Controls on top of a robotic mower sit in this cover, in full rain and sun. Datum: ground under the rear axle, z up, nose toward -y, mm.
- Shell below: crown from z=205 at y=-300 to 267 at y=0; open for the well from y=-262 to -8, at least 56 to each side; 3.9 mm screws from below at (±81,-215,216), (±70,-56,240).
- Sensor pod ahead, on the same shell: its back leans from y=-238 at z=180 to y=-307 at z=275; gap 0.4.
- Height dial's hub, Ø23 on (0,-207), fixed to the chassis; this part moves 10 rearward, 4 sideways.
- Scale ring Ø102×2, top at z=242, Ø3 peg at y=-165.
- Key plate, half corners (50,-146) (47,-19), top z=247 at the front, rising 0.11; feet at z=234, 2.9 mm screws (±42,-139), (±38,-32).
- Stop key: springs Ø11.8 and Ø4.6 guide pins at (±18,-116); lands at (±33,-116), z=234, with 200 N.
- Keypad tail comes down a 16×3 duct at y=-60, which a 23×10 foam gasket seals to the floor at z=234.
- Key board 78×54 below, top at z=225.6, screws (±30,-92), (0,-121); its sealed cover spans y=-133 to -50, screws (±26,-140.5), (±26,-44).
- Rain sensor: (-66,-138), z=244, two Ø6 bosses, 8 apart.

The hard part is a well that fills with rain directly above a circuit board. I let it fill and drain: four Ø5 holes sit at its two ends, outside the board's cover. Within the cover's outline the only opening is the 16 × 3 slot for the keypad's tail. The board's screws go into blind holes in bosses below the floor.

ASA suits the sun, and moulding forms wells, bosses and seats together in 2.5 mm walls. Two Ø9 posts stand in the well; the stop key's springs go round them and its pins run inside.

The hole round the dial's hub is Ø46. That leaves about 11.5 mm all round, more than the 10 mm of travel.

The stop key lands on the floor itself, 17 mm or less from the well's side. The 2.5 mm floor there should be proved with the 200 N thump.

The two rear screw bosses, at (±70,-56), run on below the hump's body to a flat end on the shell's seat at z=240. The body's underside slopes there: bosses that ended with it would meet the seat only at their front, and stand about 1.7 mm short of it at the back.

CAD program (CadQuery, mm):

```python
"""Console. The lighter hump behind the pod, which carries dial, keys and rain sensor. Over the key board the well's floor has only blind holes and the slot for the keypad's tail."""

import math
import cadquery as cq

DIAL_Y = -207
DIAL_Z = 242
WALL, THIN, DRAFT, LEAST_DRAFT, SEAM = 3, 2.5, 1, 0.6, 0.4
BIG, SMALL = 3.9, 2.9  # thread-forming screws
PILOT = {BIG: 3.1, SMALL: 2.3}
CLEAR = {BIG: 4.5, SMALL: 3.4}
BOSS = {BIG: 8, SMALL: 6}
THIN_CORNER_R = THIN / 2
ROOT_R = 0.8
SHELL_ROWS = [
    (-474, 95, (60, 95), (104, 93), (122, 84), (140, 70), (175, 40)),
    (-447, 124, (60, 124), (108, 120), (126, 111), (144, 96), (175, 66)),
    (-426, 145, (60, 144), (112, 138), (130, 128), (148, 112), (175, 84)),
    (-404, 164, (60, 163), (114, 156), (134, 144), (153, 126), (175, 101)),
    (-380, 177, (60, 177), (116, 171), (136, 159), (157, 138), (177, 115)),
    (-346, 190, (60, 190), (116, 188), (137, 173), (160, 148), (178, 126)),
    (-300, 205, (60, 205), (116, 203), (138, 184), (162, 157), (178, 135)),
    (-246, 217, (60, 216), (117, 213), (139, 193), (163, 166), (178, 145)),
    (-198, 225, (60, 224), (117, 220), (139, 199), (163, 174), (178, 150)),
    (-160, 232, (60, 231), (118, 225), (140, 205), (163, 183), (180, 150)),
    (-125, 239, (60, 238), (119, 231), (140, 216), (161, 202), (180, 158)),
    (-100, 245, (60, 244), (119, 237), (139, 228), (159, 223), (180, 194)),
    (-70, 253, (60, 252), (118, 245), (138, 242), (157, 243), (180, 221)),
    (-40, 261, (60, 260), (117, 254), (136, 252), (155, 254), (180, 236)),
    (0, 267, (60, 267), (116, 261), (135, 257), (153, 257), (180, 242)),
    (40, 263, (60, 262), (116, 255), (135, 250), (153, 249), (180, 236)),
    (80, 251, (60, 249), (116, 240), (135, 234), (154, 230), (180, 210)),
    (140, 218, (60, 214), (116, 200), (135, 189), (156, 178), (180, 146))]
CONSOLE_ROWS = [(-300, 226, (60, 224), 73), (-262, 233, (67, 230), 82), (-207, 240, (75, 238), 93), (-160, 244, (80, 243), 100), (-120, 250, (83, 248), 102),
                (-86, 258, (83, 255), 99), (-55, 265, (78, 262), 91), (-24, 271, (69, 269), 81), (-4, 273, (62, 271.5), 73), (10, 273, (52, 272), 62)]
RIDGE = (0.76, 0.86, 1.5)  # foot and crest of the ridge along each side, as shares of the top's half width, and its height
RING_R = 51
PLINTH_R = 59
RING_PEG = (42, -5.4)  # y and end of the peg that clocks the scale ring; it carries the gate, and ends free under the console
PLATE = [(50, -146, 12), (47, -19, 5)]
PLATE_Z, PLATE_SLOPE, WELL_Z = 247, 0.11, 234  # the key plate's top at its front edge
STOP_Y = -116
KEYPAD_Y = -50
RAIN_AT = (-66, -138)
RAIN_DISH = (23, 30, 4)
RAIN_Z = 244
RAIN_PITCH = 8
CONSOLE_WIDTH = 204
POD_SIDE = [(-348, 180), (-238, 180), (-307, 275), (-337, 275)]  # (y, z)
POD_FRONTS = [(-352, 78, 68.5, 264.5), (-230, 88, 73, 268)]  # y, half width low and high, top
POD_CORNER = 14
CONSOLE_SCREWS = [(81, -215, 216), (70, -56, 240)]
PLATE_SCREWS = [(42, -139), (38, -32)]
SPRING_X = 18
KEY_BOARD_Z = 224
KEY_BOARD_SCREWS = [(30, -92), (-30, -92), (0, -121)]
COVER_SCREWS = [(26, -140.5), (26, -44)]
TAIL_Y = KEYPAD_Y - 10
TAIL_SLOT = (16, 3, 1)
WELL_DRAINS = [(12, -143), (26, -25)]
STROKE = 10
BOARD = 1.6


def tan(degrees):
    return math.tan(math.radians(degrees))


def both(half):
    """A right half, listed counter-clockwise, with its mirror image."""
    return [*half, *[(-x, *rest) for x, *rest in reversed(half) if x]]


def oblong(width, length, r, x=0, y=0):
    return [(x + i * width / 2, y + j * length / 2, r) for i, j in ((1, -1), (1, 1), (-1, 1), (-1, -1))]


def outline(plane, corners, grow=0.0):
    """The wire on a plane round counter-clockwise corners (x, y, radius), grown outward."""
    spots, runs = [cq.Vector(*c[:2]) for c in corners], []
    for k, corner in enumerate(corners):
        a, b = (spots[k] - spots[k - 1]).normalized(), (spots[(k + 1) % len(spots)] - spots[k]).normalized()
        turn = math.atan2(a.cross(b).z, a.dot(b))
        tip = spots[k] + cq.Vector(a.y + b.y, -a.x - b.x) * (grow / (1 + a.dot(b)))
        r = max(corner[2] + math.copysign(1, turn) * grow, 0.3) if corner[2:] and corner[2] else 0
        reach = r * abs(math.tan(turn / 2))
        runs.append((tip - a * reach, tip + (b - a).normalized() * (r / math.cos(turn / 2) - r), tip + b * reach) if r else (tip,))
    edges = []
    for run, following in zip(runs, runs[1:] + runs[:1]):
        edges += [cq.Edge.makeThreePointArc(*run)] if run[1:] else []
        edges.append(cq.Edge.makeLine(run[-1], following[0]))
    return cq.Wire.assembleEdges(edges).moved(cq.Location(plane))


def stack(*levels):
    """A ruled solid through outlines, each given as (z or plane, corners, grow)."""
    return cq.Solid.makeLoft([outline(at if isinstance(at, cq.Plane) else cq.Plane.named("XY", (0, 0, at)), *rest) for at, *rest in levels], True)


def drafted(corners, root, end, grow=0.0, draft=DRAFT):
    """A prism that has the outline's size at z = end and widens toward z = root."""
    return stack((root, corners, grow + abs(end - root) * tan(draft)), (end, corners, grow))


def post(x, y, root, end, d, draft=DRAFT):
    """A round boss or pin of diameter d at z = end, which widens toward z = root."""
    at = cq.Location(cq.Plane((x, y, end), (1, 0, 0), (0, 0, math.copysign(1, root - end))))
    length = abs(root - end)
    body = cq.Solid.makeCone(d / 2, d / 2 + length * tan(draft), length) if draft else cq.Solid.makeCylinder(d / 2, length)
    return body.moved(at)


def hole(x, y, mouth, floor, d, lead=0.5):
    """A cored hole with a lead-in at its mouth; a deep one has draft beyond its first 5 mm."""
    way, depth, r = math.copysign(1, floor - mouth), abs(floor - mouth), d / 2
    deep = [(r, 5), (r - (depth - 5) * tan(LEAST_DRAFT), depth)] if depth > 7.5 else [(r, depth)]
    points = [(0, -0.2), (r + lead, -0.2), (r + lead, 0), (r, lead), *deep, (0, depth)]
    return (cq.Workplane("XZ", origin=(x, y, 0))
            .polyline([(u, mouth + way * v) for u, v in points]).close()
            .revolve(360, (0, 0, 0), (0, 1, 0)).val())


def group(*solids):
    """Solids on one workplane, to be joined or cut together."""
    return cq.Workplane("XY").newObject(list(solids))


def sharp_edges(body, hollow, where, least=55):
    """The inside corners (hollow) or the outside edges of a body at which its faces turn by more than so many degrees."""
    shape, found = body.val(), []
    sides = [(face, face.Edges()) for face in shape.Faces()]
    for edge in filter(where, shape.Edges()):
        middle = edge.positionAt(0.5)
        normals = [face.normalAt(middle).normalized() for face, edges in sides if any(edge.isSame(e) for e in edges)]
        if len(normals) != 2 or math.degrees(normals[0].getAngle(normals[1])) <= least:
            continue
        # a step square to the bisector ends in the material only at an inside corner
        if bool(shape.isInside(middle + (normals[0] - normals[1]) * 0.01)) == hollow:
            found.append(edge)
    return body.newObject(found)


def across(points, half=400, grow=0.0):
    """A side view (y, z), drawn across the machine."""
    return cq.Solid.extrudeLinear(outline(cq.Plane.named("YZ", (-half, 0, 0)), points, grow), [], cq.Vector(2 * half, 0, 0))


def beside(width):
    """All that lies to the right and to the left of a width."""
    return [cq.Solid.makeBox(100, 800, 300, cq.Vector(x, -600, 0)) for x in (width / 2, -width / 2 - 100)]


def pairs(places):
    return [(side * x, *rest) for x, *rest in places for side in (1, -1)]


def front(y):
    """The plane at y whose own x and y are the machine's x and z."""
    return cq.Plane.named("XZ", (0, y, 0))


def fair(rows, step):
    """Rows at even steps of their first number, on curves that pass through the given ones and never overshoot."""
    flat = [[v for item in row for v in (item if isinstance(item, tuple) else (item,))] for row in rows]
    rates = [[(v - u) / (b[0] - a[0]) for u, v in zip(a, b)] for a, b in zip(flat, flat[1:])]
    slopes = [rates[0], *([2 * p * q / (p + q) if p * q > 0 else 0 for p, q in zip(a, b)] for a, b in zip(rates, rates[1:])), rates[-1]]
    count, out = round((flat[-1][0] - flat[0][0]) / step), []
    for i in range(count + 1):
        at = flat[0][0] + (flat[-1][0] - flat[0][0]) * i / count
        k = max(j for j in range(len(flat) - 1) if flat[j][0] <= at)
        h = flat[k + 1][0] - flat[k][0]
        t = (at - flat[k][0]) / h
        out.append([(1 + 2 * t) * (1 - t) ** 2 * a + t * (1 - t) ** 2 * h * p + t * t * (3 - 2 * t) * b + t * t * (t - 1) * h * q
                    for a, b, p, q in zip(flat[k], flat[k + 1], slopes[k], slopes[k + 1])])
    return out


def sunk(sections, depth):
    """Sections (y, [(x, z) from the crown outward]) moved inward, square to the surface that they span."""
    out = []
    for k, (y, points) in enumerate(sections):
        (y0, before), (y1, after) = sections[max(k - 1, 0)], sections[min(k + 1, len(sections) - 1)]
        spots, moved = [cq.Vector(*p) for p in [(-points[1][0], points[1][1]), *points]], []
        for i, point in enumerate(points):
            a = (spots[i + 1] - spots[i]).normalized()
            b = (spots[i + 2] - spots[i + 1]).normalized() if i + 1 < len(points) else a
            inward = cq.Vector(a.y + b.y, -a.x - b.x) * (1 / (1 + a.dot(b)))
            rise = (cq.Vector(*after[i]) - cq.Vector(*before[i])).dot(inward.normalized()) / (y1 - y0)
            moved.append(cq.Vector(*point) + inward * (depth * math.hypot(1, rise)))
        out.append((y, [(p.x, y, p.y) for p in moved]))
    return out


def curve(points):
    return cq.Edge.makeSpline([cq.Vector(*p) for p in points], parameters=[float(i) for i in range(len(points))])


def height(body, x, y):
    """The top of a body over a point of the plan."""
    return max(v.Z for v in cq.Edge.makeLine(cq.Vector(x, y, 0), cq.Vector(x, y, 400)).intersect(body).Vertices())


def section(top, right, low):
    """A closed section from its top, its right side and the low end of that side."""
    x, y, z = low
    return cq.Wire.assembleEdges([top, *right, cq.Edge.makeLine(cq.Vector(x, y, z), cq.Vector(-x, y, z)), *[e.mirror("YZ") for e in right[::-1]]])


def line(a, b):
    return cq.Edge.makeLine(cq.Vector(*a), cq.Vector(*b))


def deck(depth):
    """The shell's top: bonnet, shoulders and fenders."""
    wires = []
    for y, (crown, flat, shoulder, facet, crease, edge) in sunk([(r[0], [(0, r[1]), *zip(r[2::2], r[3::2])]) for r in fair(SHELL_ROWS, 16)], depth):
        low = (190 - depth, y, 20 - depth)
        right = [curve([shoulder, facet, crease]), line(crease, edge), line(edge, low)]
        top = curve([(-shoulder[0], *shoulder[1:]), (-flat[0], *flat[1:]), crown, flat, shoulder])
        wires.append(section(top, right, low))
    return cq.Solid.makeLoft(wires)


def hump(depth):
    """The console's body, which reaches down into the shell."""
    shell = deck(0)
    rows = [(y, crown, edge, (x, height(shell, x, y) + 2.5), RIDGE[2] if y < KEYPAD_Y else 0.2) for y, crown, edge, x in CONSOLE_ROWS]
    sections = [(y, [(0, crown), *[(share * x1, crown - (crown - z1) * share ** 3 + lift) for share, lift in ((RIDGE[0] / 2, 0), (RIDGE[0], 0), (RIDGE[1], rise))],
                     (x1, z1), ((x1 + x2) / 2 + (z1 - z2) / 12, (z1 + z2) / 2 + (z1 - z2) / 10), (x2, z2), (x2 + 1.5, z2 - 14)])
                for y, crown, x1, z1, x2, z2, rise in fair(rows, 10)]
    wires = []
    for y, (crown, flat, root, crest, edge, slope, seam, foot) in sunk(sections, depth):
        low = (foot[0], y, foot[2] - depth)
        right = [line(root, crest), line(crest, edge), curve([edge, slope, seam]), line(seam, low)]
        top = curve([(-root[0], *root[1:]), (-flat[0], *flat[1:]), crown, flat, root])
        wires.append(section(top, right, low))
    end = CONSOLE_ROWS[-1][0] - depth
    return cq.Solid.makeLoft(wires).cut(across([(end + 1, 240), (60, 240), (60, 290), (end - 4, 290)]))


def hood(depth):
    """The pod's body."""
    views = [(front(y), both([(low, 170, 0), (high, top, POD_CORNER)]), -depth) for y, low, high, top in POD_FRONTS]
    return stack(*views).intersect(across(POD_SIDE, grow=-depth))


def plate_plane(lift=0.0):
    return cq.Plane((0, 0, PLATE_Z - PLATE_SLOPE * PLATE[0][1] + lift), (1, 0, 0), (0, -PLATE_SLOPE, 1))


def plate_z(y):
    return PLATE_Z + PLATE_SLOPE * (y - PLATE[0][1])


def over_plate(lift=0.0):
    """All that lies above the key plate's top."""
    return across([(-200, plate_z(-200) + lift), (50, plate_z(50) + lift), (50, 320), (-200, 320)])


def key_well(grow, flare):
    """The well in which the key plate lies; above the plate its sides flare."""
    well = stack((WELL_Z - grow, both(PLATE), grow + 0.4), (plate_plane(), plate_outline(), grow + 1), (plate_plane(16), plate_outline(), grow + 1 + flare))
    return cq.Workplane(obj=well).faces("<Z").edges().fillet(THIN_CORNER_R + grow).solids().val()


def console_hollows(grow):
    """What is sunk into the console's top: the key plate's well, the scale ring's seat and the rain sensor's dish."""
    return [key_well(grow, 10 + 0.3 * grow), post(0, DIAL_Y, 260, DIAL_Z - 2 - grow, 2 * (RING_R + 0.3 + grow)), drafted(oblong(*RAIN_DISH, RAIN_AT[0], RAIN_AT[1] - 3), 256, RAIN_Z - grow, grow / 2, 20)]


def plate_outline():
    return both([(x, y * math.hypot(1, PLATE_SLOPE), r) for x, y, r in PLATE])


def plinth(depth):
    rear = cq.Workplane("XY", origin=(0, DIAL_Y - 28 - depth, 230)).box(200, 70, 60)
    return post(0, DIAL_Y, 226 - depth, DIAL_Z - 0.1 - depth, 2 * PLINTH_R - depth, 22).intersect(rear.val())


def rain_pins():
    return [(RAIN_AT[0], RAIN_AT[1] + side * RAIN_PITCH / 2) for side in (1, -1)]


def at_well_rim(edge):
    p = edge.positionAt(0.5)
    return abs(p.x) < 60 and -152 < p.y < -5 and p.z > 242


def at_boss_root(edge):
    p = edge.positionAt(0.5)
    return (edge.IsClosed() and edge.Length() < 40) or (abs(p.x) > 60 and p.y > -70 and p.z < 263)


top, floor, well = KEY_BOARD_Z + BOARD, WELL_Z - THIN, console_hollows(THIN)[0]
inner, middle = hump(THIN), hump(THIN / 2)

room = cq.Workplane(obj=inner).union(group(plinth(THIN))).cut(group(key_well(THIN, 0.5)))
room = sharp_edges(room, False, at_well_rim).fillet(THIN_CORNER_R)
room = room.cut(group(*console_hollows(THIN)))

console = (
    cq.Workplane(obj=hump(0)).union(group(plinth(0)))
    .cut(room)
    .cut(group(deck(-0.3), hood(-SEAM), *beside(CONSOLE_WIDTH)))
    # the rear bosses run on below the hump's sloping underside, to flat ends on the shell's seats
    .union(group(*[post(x, y, z + 26, z, BOSS[BIG]).intersect(middle.fuse(post(x, y, z + 6, z - 1, 12))) for x, y, z in pairs(CONSOLE_SCREWS)]))
    .union(group(well.intersect(middle), well.cut(over_plate(-WALL))))
    .cut(group(*console_hollows(0)))
    .union(group(*[post(x, y, floor + 1, top, BOSS[SMALL]) for x, y in KEY_BOARD_SCREWS]))
    .union(group(*[post(x, y, WELL_Z - 1, WELL_Z + 3, BOSS[SMALL]) for x, y in KEY_BOARD_SCREWS],
                 *[post(x, y, WELL_Z - 1, WELL_Z + 6.5, BOSS[SMALL]) for x, y in pairs(COVER_SCREWS)]))
    .union(group(*[post(x, y, WELL_Z - 1, 248, 9) for x, y in pairs([(SPRING_X, STOP_Y)])]))
)
console = sharp_edges(console, True, at_boss_root).fillet(ROOT_R)
console = console.cut(group(
    *[hole(x, y, 248, WELL_Z, 5.4) for x, y in pairs([(SPRING_X, STOP_Y)])],
    *[hole(x, y, z, height(inner, x, y) - 0.5, PILOT[BIG]) for x, y, z in pairs(CONSOLE_SCREWS)],
    *[hole(x, y, top, top + 9, PILOT[SMALL]) for x, y in KEY_BOARD_SCREWS],
    *[hole(x, y, floor, floor + 7, PILOT[SMALL]) for x, y in pairs(COVER_SCREWS)],
    *[post(x, y, WELL_Z + 1, floor - 1, CLEAR[SMALL], 0) for x, y in pairs(PLATE_SCREWS)],
    *[post(x, y, RAIN_Z + 1, RAIN_Z - 4, 6.3, 0) for x, y in rain_pins()],
    post(0, DIAL_Y, 250, 230, 26 + 2 * STROKE, 0),
    post(0, DIAL_Y + RING_PEG[0], 245, 235, 3.2, 0),
    drafted(oblong(*TAIL_SLOT, 0, TAIL_Y), floor - 1, WELL_Z + 1, draft=0)))
console = console.cut(group(*[post(x, y, WELL_Z + 1, floor - 1, 5, 0) for x, y in pairs(WELL_DRAINS)]))  # the well drains at both ends, outside the key board's cover

result = console
```
